This part joins a robot's bend axis to its twist axis and carries 6 kg at a flange 180 mm below and 65 mm ahead of the bend axis, with up to 43 N m from the bend drive. From the bend axis midway in a fork 92 mm wide: at the left, a reducer's 38 mm output ends at y 25 with six M5 threads on 27 mm and a hole for a 3 mm pin on 29 mm, a 15 × 1.5 mm O-ring seals its face, and its 63 mm case reaches in to y 28; at the right, a 25 × 47 × 12 bearing lies from y -43 to -31 with a 1.5 mm spring washer behind it, and a 4 mm gauge pin comes through the fork 55 mm from the axis, 20° below forward, to set the axis's zero. The upright twist axis is at x 65, where a motor within 27.5 mm radius reaches up to z 25, a drive with a 62 mm pilot and six M4 screws on 71 mm bolts on at z -80, a cap with three M4 screws on 73 mm closes the top at z 40, and 6 mm of wiring comes from the bearing's bore; 1,500 a year, amid spatter.

Two crossing axes, a motor room and a hidden wire way call for a cored casting. At 1,500 a year I choose sand casting in A356, milled from four sides, then painted.

An upright barrel of 42 mm radius holds the motor in a cast bore of 29 mm radius, 1.5 mm clear of its flange corners. The 13 mm wall puts the M4 threads on the 71 mm circle in its middle. The foot widens to 45 mm radius round the 62 mm pilot.

A cross hub, 88 mm wide, leaves 2 mm to the fork on each side. Its left room is 65 mm across and ends in a 38 mm pilot. An 8 mm web takes the six M5 screws, put in from the right through a 41 mm room. At 6 kN each they hold 6 × 6,000 × 0.15 × 0.0135 = 73 N m, against 43. The bearing seat is 14.5 mm deep, for ring and spring washer.

A filleted web ties hub to barrel, and a core through it makes the wires' way.

The model, in CadQuery:

```python
"""Wrist body."""

import math
import cadquery as cq

X, Y, Z = cq.Vector(1, 0, 0), cq.Vector(0, 1, 0), cq.Vector(0, 0, 1)
PITCH = {4: 0.7}  # ISO 261
TAP_DRILL = {4: 3.3}
CLEARANCE = {5: 5.5}  # ISO 273
DRAFT, STOCK, LEAD_IN, DRILL_POINT = 1.5, 3, 0.6, 140


class Holes:
    """Like holes. kind: drill, tap, ream, spot (flat drill), pocket (milled), seat (a fit with a lead-in) or groove (a ring of that width).
    They open toward way; lead is how much metal may stand above their points, and angle is the drill's point."""

    def __init__(self, name, kind, points, way, d, depth, lead=0, angle=DRILL_POINT, width=0):
        self.name, self.kind, self.points, self.way = name, kind, points, way
        self.d, self.depth, self.lead, self.angle, self.width = d, depth, lead, angle, width


def ring(centre, way, pcd, count, start=None):
    """Points on a bolt circle; they straddle its first axis unless start is given."""
    first = 180 / count if start is None else start
    plane = cq.Plane(centre, X, way)
    angles = [math.radians(first + 360 * k / count) for k in range(count)]
    return [plane.toWorldCoords((pcd / 2 * math.cos(a), pcd / 2 * math.sin(a))) for a in angles]


def polar(length, angle):
    """A step in the side view, at an angle up from forward."""
    return cq.Vector(length * math.cos(math.radians(angle)), 0, length * math.sin(math.radians(angle)))


WRIST_OFFSET = 65
MOTOR_CORD, MOTOR_GROOVE = 1.5, (2, 1.2)  # the thinner O-ring, here on the bend reducer's output: cord, then its groove's width and depth
BEND_ZERO = polar(55, -20)
WRIST_R, WRIST_RING, WRIST_BORE, WRIST_TOP, WRIST_BOTTOM, WRIST_CHEEK = 42, 45, 62, 40, -80, 44
WRIST_WEB = [(0, 0, 41), (52, -52, 22), (56, 16, 20)]
WRIST_BEARING = (25, 47, 12)
WAVE_WASHER = (41, 46.5, 1.5)  # behind its sliding outer ring, 3 high when free, drawn flat
BEARING_DEPTH = 1 + WRIST_BEARING[2] + WAVE_WASHER[2]
SCREW_ROOM = 41
OUTPUT_FACE = WRIST_CHEEK - 19  # where the bend reducer's output bears
WRIST_HOLES = [
    Holes("Reducer room", "pocket", [(0, WRIST_CHEEK, 0)], Y, 63 + 2, 17),
    Holes("Reducer pilot", "seat", [(0, WRIST_CHEEK - 17, 0)], Y, 38, 2),
    Holes("Bearing seat", "seat", [(0, -WRIST_CHEEK, 0)], -Y, WRIST_BEARING[1], BEARING_DEPTH),
    Holes("Screw room", "pocket", [(0, BEARING_DEPTH - WRIST_CHEEK, 0)], -Y, SCREW_ROOM, 61 - BEARING_DEPTH),
    Holes("Adapter pilot", "seat", [(WRIST_OFFSET, 0, WRIST_BOTTOM)], -Z, WRIST_BORE, 6),
    Holes("Bend output screw", "drill", ring((0, OUTPUT_FACE, 0), Y, 27, 6), Y, CLEARANCE[5], 12),
    Holes("Seal groove", "groove", [(0, OUTPUT_FACE, 0)], Y, 15 + MOTOR_CORD, MOTOR_GROOVE[1], width=MOTOR_GROOVE[0]),
    Holes("Bend dowel", "ream", [(29 / 2, OUTPUT_FACE, 0)], Y, 3, 8 / 2 + 0.5),
    Holes("Zero face", "spot", [BEND_ZERO - Y * 38], -Y, 8, 0, 4),
    Holes("Zero hole", "ream", [BEND_ZERO - Y * 38], -Y, 4, 5, 1, 118),
    Holes("Twist case screw", "tap", ring((WRIST_OFFSET, 0, WRIST_BOTTOM), -Z, 71, 6), -Z, 4, 30 - 22 + 2 * PITCH[4]),
    Holes("Wrist cap screw", "tap", ring((WRIST_OFFSET, 0, WRIST_TOP), Z, 73, 3, 0), Z, 4, 10 - 2.5 + 2 * PITCH[4]),
]


def hull(circles, inset=0, height=0):
    """The band round circles (x, y, radius), at that height; they are listed anticlockwise."""
    discs = [(cq.Vector(x, y, height), r - inset) for x, y, r in circles]
    pairs = list(zip(discs, discs[1:] + discs[:1]))
    normals = [math.atan2((b - a).y, (b - a).x) - math.acos((ra - rb) / (b - a).Length) for (a, ra), (b, rb) in pairs]
    edges = []
    for ((a, ra), (b, rb)), now, then in zip(pairs, normals, normals[1:] + normals[:1]):
        out = [cq.Vector(math.cos(t), math.sin(t), 0) for t in (now, now + (then - now) % math.tau / 2, then)]
        edges += [cq.Edge.makeLine(a + out[0] * ra, b + out[0] * rb), cq.Edge.makeThreePointArc(*(b + o * rb for o in out))]
    return cq.Wire.assembleEdges(edges)


def spun(points, origin=(0, 0, 0), way=Z):
    """A solid of revolution through corners (radius, height), its height along way."""
    origin = cq.Vector(origin)
    return (
        cq.Workplane(cq.Plane(origin, X, X.cross(way)))
        .polyline(points).close()
        .revolve(360, (0, 0, 0), (0, 1, 0))
        .rotate(origin, origin + way, 7)
    )


def mound(circles, height, edge):
    """An outline raised along Z with draft, its top edge rounded."""
    top = hull(circles, height * math.tan(math.radians(DRAFT)), height)
    solid = cq.Solid.makeLoft([hull(circles), top], True)
    return cq.Workplane(obj=solid).faces(">Z").edges().fillet(edge)


def slab(circles, right, left, edge):
    """A side view (x, z) drawn out with draft to both sides of a parting across Y."""
    halves = [mound(circles, abs(y), edge).rotate((0, 0, 0), (1, 0, 0), 90) for y in (right, left)]
    return halves[0].union(halves[1].mirror("XZ"))


def pilot_drill(holes):
    """Diameter and full depth of the drill that opens these holes."""
    if holes.kind == "tap":
        return TAP_DRILL[holes.d], holes.depth + 2 * PITCH[holes.d]
    return (holes.d - 0.2, holes.depth + 1) if holes.kind == "ream" else (holes.d, holes.depth)


def drill(part, table):
    """Cuts a table of holes into the part."""
    for h in table:
        r, top = h.d / 2, h.lead + 0.2
        if h.kind in ("spot", "pocket"):
            wall = [(0, top), (r, top), (r, -h.depth), (0, -h.depth)]
        elif h.kind == "seat":
            wall = [(0, top), (r + LEAD_IN + top, top), (r, -LEAD_IN), (r, -h.depth), (0, -h.depth)]
        elif h.kind == "groove":
            wall = [(r + side * h.width / 2, z) for side, z in ((-1, top), (1, top), (1, -h.depth), (-1, -h.depth))]
        else:
            d, deep = pilot_drill(h)
            step = [(r, -h.depth), (d / 2, -h.depth)] if d < h.d else []
            wall = [(0, top), (r, top), *step, (d / 2, -deep), (0, -deep - d / 2 / math.tan(math.radians(h.angle / 2)))]
        for p in h.points:
            part = part.cut(spun(wall, p, h.way))
    return part


def blend(part, solid, radius):
    """Adds a solid, and rounds the line in which it meets the part."""
    shells = [part.val().Shells()[0], solid.val().Shells()[0]]

    def on_both(edge):
        point = cq.Vertex.makeVertex(*edge.positionAt(0.4).toTuple())
        return all(s.distance(point) < 1e-3 for s in shells)

    return part.union(solid).edges().filter(on_both).fillet(radius)


low, high, cheek, axis = WRIST_BOTTOM - STOCK, WRIST_TOP + STOCK, WRIST_CHEEK + STOCK, (WRIST_OFFSET, 0, 0)

skin = (
    spun([(0, low - 2), (WRIST_RING, low - 2), (WRIST_RING, WRIST_BOTTOM + 5), (WRIST_R, WRIST_BOTTOM + 9),
          (WRIST_R, high + 2), (0, high + 2)], axis)
    .edges(cq.selectors.NearestToPointSelector((WRIST_OFFSET, 0, WRIST_BOTTOM + 9))).fillet(3)
    .edges(cq.selectors.NearestToPointSelector((WRIST_OFFSET, 0, WRIST_BOTTOM + 5))).fillet(2)
)
skin = blend(skin, slab(WRIST_WEB, -38, 38, 14), 5)
skin = blend(skin, spun([(0, -cheek), (38, -cheek), (39.5, 0), (38, cheek), (0, cheek)], way=Y), 3)

core = (
    cq.Workplane("XY", origin=axis)
    .circle(WRIST_BORE / 2 - 2)
    .extrude(120, both=True)
    .union(slab([(4, 2, 13), (50, 12, 17)], -22, 14, 5))  # the wires' way from the pivot to the motor
)

# The machined faces
faced = (
    cq.Workplane("XY")
    .box(400, 2 * WRIST_CHEEK, WRIST_TOP - WRIST_BOTTOM)
    .translate((0, 0, (WRIST_TOP + WRIST_BOTTOM) / 2))
)

result = drill(skin.cut(core).intersect(faced), WRIST_HOLES)
```
